Five a year are needed of the floor that holds an indoor robot's power and control units, between round decks 500 mm across. From its centre (mm), M6 screws enter posts below at (±170,0) and (0,±197), and posts above on the diagonals at radius 197, each bringing down 50 N; 22 mm cable bushes sit at (150,30), (-135,-65) and (20,-66). M3 screws hold units at (-67,55), (27,55) and (±31,-233); in rectangles 32 x 52 about (-110,-180) turned 10° and 54 x 30 about (172,-84) turned 43°; and in pairs 56 apart about (70,160), 74 about (-35,-88), 44 about (92,-108) turned 40°, 34 about (46,-148) turned 36° and 34 about (-188,-62) turned 108°, while a board stands on four clinched standoffs of 4.2 mm, 74 x 46 about (88,-36).

With some forty holes and no other features, this deck is a laser job: one cut makes it complete, with no second setup. I keep the 500 mm outline of its neighbours.

The upper posts do not stand over the lower ones. Each comes down about 68 mm outside the line that joins the two nearest posts below, so the sheet bends. With 50 N there and a strip 100 mm wide, 3 mm sheet sees 50 x 68 / (100 x 3² / 6) = 23 MPa. That is low for 6061-T6, so 3 mm is enough.

All screws pass through plain holes, 3.4 mm for M3 and 6.6 mm for M6, into threads or nuts on the units and posts. The sheet therefore needs no tapping. The standoffs are the exception: they are clinched into close 4.2 mm holes.

CAD program (FreeCAD, mm):

```python
"""Electronics deck."""

import FreeCAD as App
import Part
from FreeCAD import Vector
from math import cos, radians, sin


def location(x, y, angle=0):
    """A place on the deck, turned about Z."""
    return App.Placement(Vector(x, y, 0), App.Rotation(Vector(0, 0, 1), angle))


DECK_D = 500  # all cut edges are deburred by hand
ELECTRONICS_T = 3
POST_R, WHEEL_POST_X = 197, 170
LOWER_POSTS = [(WHEEL_POST_X, 0), (-WHEEL_POST_X, 0), (0, -POST_R)]
STRUT_AT = (0, POST_R)  # the front caster's strut is the fourth lower post
MIDDLE_POSTS = [(POST_R * cos(radians(a)), POST_R * sin(radians(a))) for a in (45, 135, 225, 315)]
CABLE_HOLE_D = 22
ELECTRONICS_CABLE_HOLES = [(150, 30), (-135, -65), (20, -66)]
CLEARANCE = {3: 3.4, 4: 4.5, 5: 5.5, 6: 6.6}  # ISO 273 medium
STANDOFF_D = 4.2
PANEL_Y = -240
PANEL_SCREWS = [(-31, 7), (31, 7)]
COMPUTER_AT = location(-20, 55)
COMPUTER_HOLES = [(-47, 0), (47, 0)]
CONVERTER_AT = location(-110, -180, 10)
CONVERTER_HOLES = [(x, y) for x in (-16, 16) for y in (-26, 26)]
LOGIC_CONVERTER_AT = location(70, 160)
LOGIC_CONVERTER_HOLES = [(-28, 0), (28, 0)]
CONTROLLER_AT = location(172, -84, 43)
CONTROLLER_HOLES = [(x, y) for x in (-27, 27) for y in (-15, 15)]
CONTACTOR_AT = location(92, -108, 40)
CONTACTOR_HOLES = [(-22, 0), (22, 0)]
FUSE_HOLDER_AT = location(46, -148, 36)
FUSE_HOLDER_HOLES = [(-17, 0), (17, 0)]
LOGIC_FUSE_AT = location(-188, -62, 108)
BUS_BLOCK_AT = location(-35, -88)
BUS_BLOCK_HOLES = [(-37, 0), (37, 0)]
TAPPED_UNITS = [(COMPUTER_AT, COMPUTER_HOLES), (CONVERTER_AT, CONVERTER_HOLES), (CONTROLLER_AT, CONTROLLER_HOLES)]  # brass inserts or pillars
EARED_UNITS = [(LOGIC_CONVERTER_AT, LOGIC_CONVERTER_HOLES), (CONTACTOR_AT, CONTACTOR_HOLES), (FUSE_HOLDER_AT, FUSE_HOLDER_HOLES), (LOGIC_FUSE_AT, FUSE_HOLDER_HOLES),
               (BUS_BLOCK_AT, BUS_BLOCK_HOLES)]
STOP_BOARD_AT = location(88, -36)
STOP_BOARD_HOLES = [(x, y) for x in (-37, 37) for y in (-23, 23)]


def spots(place, points):
    """Where a unit's own points lie on its deck."""
    return [tuple(place.multVec(Vector(x, y, 0)))[:2] for x, y in points]


UNIT_HOLES, UNIT_EAR_HOLES = ([p for place, holes in units for p in spots(place, holes)] for units in (TAPPED_UNITS, EARED_UNITS))
PANEL_HOLES = spots(location(0, PANEL_Y), PANEL_SCREWS)
holes = {  # diameter: places
    CLEARANCE[3]: UNIT_HOLES + UNIT_EAR_HOLES + PANEL_HOLES,
    STANDOFF_D: spots(STOP_BOARD_AT, STOP_BOARD_HOLES),
    CLEARANCE[6]: [*LOWER_POSTS, STRUT_AT, *MIDDLE_POSTS],
    CABLE_HOLE_D: ELECTRONICS_CABLE_HOLES,
}
thickness = ELECTRONICS_T

deck = Part.makeCylinder(DECK_D / 2, thickness)
drills = [Part.makeCylinder(d / 2, thickness + 2, Vector(x, y, -1)) for d, places in holes.items() for x, y in places]

result = deck.cut(drills)
Part.show(result)
```
